A servo motor's rotor core, 150 mm long, is built from identical layers pressed on a knurled shaft seat of 28.06 mm. It carries eight magnets round its circumference, each 16 mm wide with a flat back, 4.2 mm thick in the middle and 1.5 mm at its edges, under a 0.3 mm band. The rotor turns in a 54.2 mm stator bore with an air gap of 0.6 mm. Six equal rows of magnets are turned against each other in 5° steps. Peak torque is 34.62 N·m, speed 4,250 rpm, and inertia must be low. The layers for 3,000 motors are needed each year.

Layers of 0.5 mm M400-50A limit eddy currents, and 300 of them make the core: 900,000 a year, which pays for a progressive die.

The gap sets the magnet seats. From the bore's 27.1 mm radius, 0.6 mm of air, 0.3 mm of band and 4.2 mm of magnet leave flats at 22 mm. Each flat is 16.2 mm wide between low ridges that reach 24.2 mm; they place the magnets and keep them from sliding sideways.

The 28 mm bore is plain. The knurl grips it with 0.06 mm of interference, and without a keyway each row can be turned to its own angle.

Eight 5.5 mm holes at 18 mm radius lie under the middle of the poles, where the flux divides to either side and the steel does least. They take about 0.00007 kg m² off the rotor.

The part in FreeCAD (millimetres):

```python
"""Rotor lamination."""

import FreeCAD as App
import Part
from FreeCAD import Vector

SHEET = 0.5
POLES = 8
CORE_BORE_D, CORE_FLAT_R, CORE_TIP_R, CORE_HOLE_R, CORE_HOLE_D = 28, 22, 24.2, 18, 5.5
MAGNET_W = 16
MAGNET_T = 4.2
MAGNET_PLAY = 0.1

seat_w = MAGNET_W + 2 * MAGNET_PLAY
seat = Part.makeBox(MAGNET_T, seat_w, SHEET, Vector(CORE_FLAT_R, -seat_w / 2, 0))
hole = Part.makeCylinder(CORE_HOLE_D / 2, SHEET, Vector(CORE_HOLE_R, 0, 0))

cuts = [Part.makeCylinder(CORE_BORE_D / 2, SHEET)]
for i in range(POLES):
    angle = i * 360 / POLES
    cuts.append(seat.rotated(Vector(0, 0, 0), Vector(0, 0, 1), angle))
    cuts.append(hole.rotated(Vector(0, 0, 0), Vector(0, 0, 1), angle))

lamination = Part.makeCylinder(CORE_TIP_R, SHEET).cut(cuts)

result = lamination
Part.show(result)
```
